This is the watertight box of a pool robot, for 3 m of water or 30 kPa. Datum: chassis floor, centre line, below the drive motors' common axis.

That axis runs across, 66 mm up. Each 36 mm motor ends 94 mm from the centre, on a seal housing with a 44 mm spigot, a 2.5 mm O-ring and four screws on a 28.5 mm radius. A 136 × 68 × 38 mm battery of 0.73 kg lies below. A cover closes the top, 146.5 mm up, on a gasket 2.6 mm square. From it a 42 mm pump motor hangs 60 mm down, 25 mm behind the axis.

The chassis has four screw holes, 104 mm to each side, 11 mm ahead and 41 mm behind, and is 264 mm wide inside at its floor. A filter stands 80 mm behind the axis, and suction pushes its bars, 24 and 72 mm to each side, toward the box. 20,000 a year.

Everything that must stay dry stacks up in one deep tub: battery, drive motors, pump motor. PC-ABS is tough and moulds it in one piece, with a slide at each end for the motor ports.

The tub is 196 × 86 mm at the top, with walls 3.8 mm thick. The largest wall, about 188 × 141 mm and taken as clamped, sees 0.42 × 0.03 × 141² / 3.8² = 17 MPa, well under the material's yield.

Each port widens from 44 to 48 mm for its O-ring, which is squeezed from 2.5 to 2 mm. The top flange has a groove 4 mm wide and 2 mm deep, so the gasket is squeezed by 23% and has room to spread. Fourteen screw bosses stand outside the groove, so no screw hole can leak into the box.

Inside, ribs locate the battery and two posts take its strap. Outside, four feet reach the chassis floor, and four ribs on the rear wall back the filter's bars near their top.

The model, in CadQuery:

```python
"""Dry box. x across, its left at +x, front at -y, z up; the brief's datum lies at (0, -51, 17)."""

import math
import cadquery as cq

DRAFT = 1
FINE_DRAFT = 0.6  # ribs, seats and deep walls
COVE = 1.5  # inside corners of the mouldings that bear load
SIDES = (1, -1)  # left, right
UP = (0, 0, 1)
DOWN = (0, 0, -1)
BIG_PILOT = 3.3
BIG_BOSS = 8.4
SMALL_PILOT = 2.3
SMALL_BOSS = 6.2
AXLE_Y, AXLE_Z = 100, 83
MODULE, RING_TEETH, PINION_TEETH = 2, 66, 17
PINION_OFFSET = MODULE * (RING_TEETH - PINION_TEETH) / 2
MOTOR_Y = -AXLE_Y + PINION_OFFSET
TUB_FLOOR_Z = 14
TUB_FLOOR_T = 3
FLOOR_Z = TUB_FLOOR_Z + TUB_FLOOR_T
BOX_HALF, BOX_FRONT_Y, BOX_REAR_Y, BOX_CORNER, BOX_T = 98, -79, 7, 8, 3.8
BOX_Z = 18.4
BOX_TOP_Z = 163.5
BOX_FLANGE = 13
BOX_FLANGE_T = 4
BOX_FOOT_X, BOX_FOOT_Y, BOX_FOOT_H = 104, (-62, -10), 17
GASKET_OFFSET = 2.5
GROOVE_W = 4
GROOVE_DEPTH = 2
BOX_SCREW_OFFSET = 8
BOX_SCREW_X = (-80, -40, 0, 40, 80)
BOX_SCREW_Y = (-61, -11)
BOX_BOSS_H = 7
PORT_D, PORT_SEAL_D, PORT_SEAL_DEPTH, PORT_COLLAR_D, PORT_H = 44, 48, 3.2, 52, 10  # seats of the two seal housings
PORT_SCREW_R = 28.5
HOUSING_DEPTH = 14
MOTOR_FACE_X = 94
PACK_W = 136
PACK_L = 68
STRAP_Y, STRAP_SCREW_X, STRAP_Z = -17, 82, 40
FILTER_Y = 29.9
FILTER_BAR_X, BULKHEAD_Y = (-72, -24, 24, 72), (FILTER_Y - 2.9, FILTER_Y - 1.5)


def tan(degrees):
    return math.tan(math.radians(degrees))


def polar(radius, degrees):
    return radius * math.cos(math.radians(degrees)), radius * math.sin(math.radians(degrees))


def peg(at, way, d, length, draft=DRAFT):
    """A round boss or core pin: d across at `at`, widening by the draft along `way`."""
    return cq.Solid.makeCone(d / 2, d / 2 + length * tan(draft), length, cq.Vector(*at), cq.Vector(*way))


def pilot(at, way, d, depth):
    """The cored hole that a self-tapping screw goes into: d across a little way in, drafted."""
    return peg(at, way, d + 0.1, depth, -0.55)


def rib(x, y, z, way, draft=FINE_DRAFT):
    """A rib that points along `way`; it has the box's size at its tip and widens to its root."""
    spans = [sorted(pair) for pair in (x, y, z)]
    k = [abs(v) for v in way].index(1)
    root, tip = spans[k] if way[k] > 0 else spans[k][::-1]
    (a0, a1), (b0, b1) = (span for i, span in enumerate(spans) if i != k)

    def end(level, grow):
        corners = [[a0 - grow, b0 - grow], [a1 + grow, b0 - grow], [a1 + grow, b1 + grow], [a0 - grow, b1 + grow]]
        return cq.Wire.makePolygon([cq.Vector(*c[:k], level, *c[k:]) for c in corners], close=True)

    return cq.Solid.makeLoft([end(root, abs(tip - root) * tan(draft)), end(tip, 0)], True)


def drafted(plan, start, end, draft=DRAFT, grow=0):
    """The rounded oblong `plan`, drawn from level `start` to `end`; it narrows by the draft on the way."""
    (u0, u1), (v0, v1), radius = plan

    def section(level, by):
        sketch = cq.Sketch().rect(u1 - u0 + 2 * by, v1 - v0 + 2 * by).vertices().fillet(radius + by)
        return sketch.moved(cq.Location(cq.Vector((u0 + u1) / 2, (v0 + v1) / 2, level)))

    sections = section(start, grow), section(end, grow - abs(end - start) * tan(draft))
    return cq.Workplane("XY").placeSketch(*sections).loft(ruled=True)


def group(shapes):
    """Several solids on one workplane."""
    return cq.Workplane("XY").newObject(shapes)


def box_feet():
    return [(side * BOX_FOOT_X, y) for side in SIDES for y in BOX_FOOT_Y]


BOX_FLOOR_Z = BOX_Z + BOX_T
PACK_Y = (BOX_FRONT_Y + BOX_REAR_Y) / 2
PORT_ANGLES = (45, 135, 225, 315)
BOX_PLAN = ((-BOX_HALF, BOX_HALF), (BOX_FRONT_Y, BOX_REAR_Y), BOX_CORNER)


def box_screws():
    rows = [(x, y) for x in BOX_SCREW_X for y in (BOX_FRONT_Y - BOX_SCREW_OFFSET, BOX_REAR_Y + BOX_SCREW_OFFSET)]
    return rows + [(side * (BOX_HALF + BOX_SCREW_OFFSET), y) for side in SIDES for y in BOX_SCREW_Y]


def box_room():
    room = drafted(BOX_PLAN, BOX_TOP_Z, BOX_FLOOR_Z, FINE_DRAFT, -BOX_T)
    return room.faces("<Z").edges().fillet(COVE + 0.5)


def port_collar(depth):
    """Seat of a seal housing, with four ears round it; z runs from the motor's face."""
    collar = cq.Workplane(obj=peg((0, 0, HOUSING_DEPTH), DOWN, PORT_COLLAR_D, depth, FINE_DRAFT))
    ear = ((PORT_D / 2 + 1, PORT_SCREW_R + SMALL_BOSS / 2), (-SMALL_BOSS / 2, SMALL_BOSS / 2), 2.5)
    lobe = drafted(ear, HOUSING_DEPTH - depth, HOUSING_DEPTH, DRAFT, 0.2)
    for angle in PORT_ANGLES:
        collar = collar.union(lobe.rotate((0, 0, 0), (0, 0, 1), angle))
    return collar.val()


def port_holes():
    step = HOUSING_DEPTH - PORT_SEAL_DEPTH
    bore = (
        cq.Workplane("XZ")
        .polyline([
            (0, -5),
            (PORT_D / 2, -5),
            (PORT_D / 2 + 0.15, step),
            (PORT_SEAL_D / 2, step),
            (PORT_SEAL_D / 2, HOUSING_DEPTH - 0.4),
            (PORT_SEAL_D / 2 + 0.3, HOUSING_DEPTH),
            (0, HOUSING_DEPTH),
        ])
        .close()
        .revolve(360, (0, 0, 0), (0, 1, 0))
    )
    return [bore.val(), *(pilot((*polar(PORT_SCREW_R, angle), HOUSING_DEPTH), DOWN, SMALL_PILOT, 10.6) for angle in PORT_ANGLES)]


def drive_port(side):
    """Places a round piece whose z runs outwards from the motor's face."""
    return cq.Location(cq.Plane(origin=(side * MOTOR_FACE_X, MOTOR_Y, AXLE_Z), xDir=(0, side, 0), normal=(side, 0, 0)))


def box_groove():
    """A ring of even width along the box's outline."""
    end = BOX_TOP_Z - GROOVE_DEPTH
    outer = drafted(BOX_PLAN, BOX_TOP_Z, end, 3, GASKET_OFFSET + GROOVE_W / 2)
    return outer.cut(drafted(BOX_PLAN, BOX_TOP_Z, end, -3, GASKET_OFFSET - GROOVE_W / 2))


under = BOX_TOP_Z - BOX_FLANGE_T
box = drafted(BOX_PLAN, BOX_TOP_Z, BOX_Z, FINE_DRAFT)
box = box.union(drafted(BOX_PLAN, BOX_TOP_Z, under, DRAFT, BOX_FLANGE))
collar = port_collar(PORT_H + 5)
for side in SIDES:
    box = box.union(group([collar.moved(drive_port(side))]))
box = box.union(peg((0, PACK_Y, FLOOR_Z), UP, 4.5, 3, 5))  # takes the sprue

bosses = []
for x, y in box_screws():
    if abs(x) > BOX_HALF:  # at the ends the bosses are tied to the wall, where the slides run
        way = math.copysign(1, x)
        bosses.append(rib((way * (BOX_HALF - 2), x + way * SMALL_BOSS / 2), (y - 2.8, y + 2.8), (BOX_TOP_Z - BOX_BOSS_H, under + 1), (way, 0, 0), DRAFT))
    else:
        bosses.append(peg((x, y, BOX_TOP_Z - BOX_BOSS_H), UP, SMALL_BOSS, BOX_BOSS_H - 1))
box = box.union(group(bosses))

feet = []
for x, y in box_feet():
    feet.append(peg((x, y, FLOOR_Z), UP, BIG_BOSS, BOX_FOOT_H))
    feet.append(rib((math.copysign(BOX_HALF - 3, x), x), (y - 1.4, y + 1.4), (BOX_Z + 1, FLOOR_Z + BOX_FOOT_H), DOWN, DRAFT))
box = box.union(group(feet))

bars = [rib((x - 0.6, x + 0.6), (BOX_REAR_Y - 3, BULKHEAD_Y[1] - 0.8), (70, BOX_TOP_Z), DOWN, 0.5) for x in FILTER_BAR_X]
box = box.union(group(bars))  # the fine filter leans on them
box = box.cut(box_room())

cradle = [rib((side * (PACK_W / 2 + 0.6), side * (PACK_W / 2 + 2.2)), (PACK_Y - 24, PACK_Y + 8), (BOX_FLOOR_Z - 1, STRAP_Z), UP) for side in SIDES]
cradle += [rib((x - 0.8, x + 0.8), (PACK_Y + way * (PACK_L / 2 + 0.6), PACK_Y + way * (PACK_L / 2 + 5)), (BOX_FLOOR_Z - 1, STRAP_Z), UP) for x in (-45, 45) for way in (1, -1)]
cradle += [peg((side * STRAP_SCREW_X, STRAP_Y, STRAP_Z), DOWN, SMALL_BOSS, STRAP_Z - BOX_FLOOR_Z + 1) for side in SIDES]
box = box.union(group(cradle))

holes = [hole.moved(drive_port(side)) for side in SIDES for hole in port_holes()]
holes += [pilot((*at, BOX_TOP_Z), DOWN, SMALL_PILOT, BOX_BOSS_H) for at in box_screws()]
holes += [pilot((*at, FLOOR_Z), UP, BIG_PILOT, BOX_FOOT_H) for at in box_feet()]
holes += [pilot((side * STRAP_SCREW_X, STRAP_Y, STRAP_Z), DOWN, SMALL_PILOT, STRAP_Z - BOX_FLOOR_Z) for side in SIDES]
box = box.cut(box_groove()).cut(group(holes))

result = box
```
